The elevon of a survey drone hangs on a web that closes the wing's rear edge. Please design this web.

Measure along it, in plan, from the inboard end of the hinge line. Its aft face is 1.5 mm ahead of the hinge axis.

- Four hinges with 3 mm round shanks at 35, 190, 344 and 504. The shanks reach 11 mm ahead of the axis and are glued.
- Six 3 mm ribs end on its front face at 11, 107, 204, 357, 449 and 543, about 11.5 degrees off square. Each has a tab 3 mm high.
- A short rib closes the inboard end.
- The skins leave about 8 mm of height and are bonded to both edges. They rise 3.9 degrees outboard, with hinges and tabs midway between them.

A stalled servo pulls with 70 N; the nearest hinge takes about 45 N. We build 60 a year, for dry weather.

At about 8 mm high and 544 mm long, this is a slender strip, and the skins bonded to its edges keep it straight. I laser it from plywood, 4 mm thick, for a longer glue seat round the hinge shanks than 3 mm sheet would give.

The hinge holes are 3 mm. The shanks pass right through and stand out 5.5 mm in front, where the glue they push through can lock them.

Each rib tab gets a mortise 3.2 mm high. The ribs meet the web at a slant, so the mortises are 4.1 mm wide for a 3 mm rib. The outermost one is open at the web's end. A tab at the inboard end, also 3 mm high, enters the short rib.

Ribs and hinges never share a place: the closest pair, at 344 and 357, is 13 mm apart.

The model, in FreeCAD:

```python
"""Hinge web. x runs outboard from the inboard end of the hinge line, and y up; the hinge line starts at y = 18.8, and z = 0 is the middle of the sheet."""

import math
import FreeCAD as App
import Part
from FreeCAD import Vector

DIHEDRAL = 4
ROOT_X, ROOT_NOSE, TAIL_Y = 172, -292, 218
TIP_X, TIP_NOSE, TIP_TAIL = 958, 152, 378
ROOT_ABOVE, ROOT_BELOW = 33, 19
UP, DOWN = 1, -1
FOIL = {UP: (0.55, 0.32), DOWN: (0.5, 0.3)}  # bluntness of the nose, and place of the crest along the chord
WING_WALL = 1  # a wing's skin is three-ply with the face grain along the spar: it grows in the sun as its frame does
BOND, PARTING, SEAM, PLAY = 0.15, 0.08, 0.5, 0.2  # glue line under a skin, half of that between two skins, half the gap at a seam, play of a tab
ELEVON_X = 424
ELEVON_CHORD = 40
HINGE_GAP = 1.5
HINGE_RISE = 1.2
HINGES = (35, 190, 345, 505)
HINGE_D = 3
PLY = 3
SPAR_T = 4
BOOM_RIBS_X = (396.5, 435.5)
SERVO_RIB_X = 625
FORK_RIB_X = 530
PANEL_RIBS_X = (775, 865)
WEB_TAB = 3
SLOPE = math.tan(math.radians(DIHEDRAL))


def mix(a, b, f):
    return a + (b - a) * f


def bulge(s, blunt, crest):
    """One side of a wing section at chord fraction s: 0 at both edges and 1 at the crest."""
    return (s / crest) ** blunt * ((1 - s) / (1 - crest)) ** (blunt * (1 - crest) / crest)


def wing(x, s, side):
    """y and z of the port wing's skin at span x and chord fraction s."""
    f = (x - ROOT_X) / (TIP_X - ROOT_X)
    nose, tail = mix(ROOT_NOSE, TIP_NOSE, f), mix(TAIL_Y, TIP_TAIL, f)
    high = (ROOT_ABOVE if side == UP else ROOT_BELOW) * (tail - nose) / (TAIL_Y - ROOT_NOSE)
    return mix(nose, tail, s), (x - ROOT_X) * SLOPE + side * (high * bulge(s, *FOIL[side]) + (WING_WALL + PARTING + 0.02) * s)


def inset(x, s, side, depth):
    """y and z of the surface that lies depth under the skin, in the plane of x."""
    u, near, step = x, min(max(s, 0.0002), 0.998), 0.0001
    for _ in range(3):
        ys, zs = ((b - a) / (2 * step) for a, b in zip(wing(u, near - step, side), wing(u, near + step, side)))
        yx, zx = ((b - a) / (2 * step) for a, b in zip(wing(u - step, near, side), wing(u + step, near, side)))
        normal = (yx * zs - zx * ys, -zs, ys)
        nx, ny, nz = (side * depth * n / math.hypot(*normal) for n in normal)
        y, z = wing(u, s, side)
        u = x + nx
    return y - ny, z - nz


def level(x, y, side, depth):
    """The height of that surface over a point of the plan."""
    nose, tail = wing(x, 0, side)[0], wing(x, 1, side)[0]
    s, found = 0, nose + depth
    for _ in range(6):
        s = min(max(s + (y - found) / (tail - nose), 0), 1)
        found, z = inset(x, s, side, depth)
    return z


CHORD_STEPS = [(1 - math.cos(math.pi * k / 30)) / 2 for k in range(31)]
EDGE_SWEEP = math.atan2(TIP_TAIL - TAIL_Y, TIP_X - ROOT_X)


def hinge_point(x):
    y, _ = wing(x, 1, UP)
    return Vector(x, y - ELEVON_CHORD / math.cos(EDGE_SWEEP), (x - ROOT_X) * SLOPE + HINGE_RISE)


HINGE_WAY = (hinge_point(TIP_X) - hinge_point(ELEVON_X)).normalize()
HINGE_AFT = Vector(-math.sin(EDGE_SWEEP), math.cos(EDGE_SWEEP), 0)


def profile(origin, way, start, end, thick):
    """The outline of an upright plate that fills the shell along a line of the plan; its x runs from origin along way."""
    depth = WING_WALL + BOND
    ox, oy, dx, dy = origin.x, origin.y, way.x, way.y
    steps = [mix(start, end, mix(k / 30, s, 0.6)) for k, s in enumerate(CHORD_STEPS)]
    lines = []
    for side in (UP, DOWN):
        line = []
        for u in steps:
            high = side * min(side * level(ox + u * dx + t * dy, oy + u * dy - t * dx, side, depth) for t in (-thick / 2, thick / 2))
            line.append(Vector(u, high, 0))
        lines.append(line)
    curves = []
    for line in lines:
        curve = Part.BSplineCurve()
        curve.interpolate(line)
        curves.append(curve.toShape())
    upper, lower = lines
    outboard = Part.LineSegment(upper[-1], lower[-1]).toShape()
    inboard = Part.LineSegment(lower[0], upper[0]).toShape()
    return Part.Face(Part.Wire([curves[0], outboard, curves[1], inboard]))


def mortise(y, z, wide, high):
    return Part.makeBox(wide, high + PLAY, 2 * SPAR_T, Vector(y - wide / 2, z - (high + PLAY) / 2, -SPAR_T))


WEB_START = hinge_point(ELEVON_X) - HINGE_AFT * (HINGE_GAP + SPAR_T / 2)
WEB_WAY = Vector(math.cos(EDGE_SWEEP), math.sin(EDGE_SWEEP), 0)
SPAR_RIBS_X = (FORK_RIB_X, SERVO_RIB_X, *PANEL_RIBS_X)
RIBLET_X, TIP_RIB_X = ELEVON_X - PLY / 2 - SEAM, TIP_X - PLY / 2


def along_web(x):
    return (x - WEB_START.x) / WEB_WAY.x


def make_hinge_web():
    start = along_web(RIBLET_X + PLY / 2 + SPAR_T / 2 * WEB_WAY.y)
    slot = (PLY + SPAR_T * WEB_WAY.y) / WEB_WAY.x + PLAY
    outline = profile(WEB_START, WEB_WAY, start, along_web(TIP_X - 1), SPAR_T)
    outline.translate(Vector(0, 0, -SPAR_T / 2))
    web = outline.extrude(Vector(0, 0, SPAR_T))
    tab = Part.makeBox(2 * PLY, WEB_TAB, SPAR_T, Vector(start - PLY, WEB_START.z - WEB_TAB / 2, -SPAR_T / 2))
    web = web.fuse(tab).removeSplitter()
    cuts = [mortise(along_web(x), hinge_point(x).z, slot, WEB_TAB) for x in (BOOM_RIBS_X[1], *SPAR_RIBS_X, TIP_RIB_X)]
    for x in HINGES:
        foot = Vector(x * HINGE_WAY.dot(WEB_WAY), WEB_START.z + x * HINGE_WAY.z, -SPAR_T)
        cuts.append(Part.makeCylinder(HINGE_D / 2, 2 * SPAR_T, foot))
    return web.cut(cuts)


result = make_hinge_web()
Part.show(result)
```
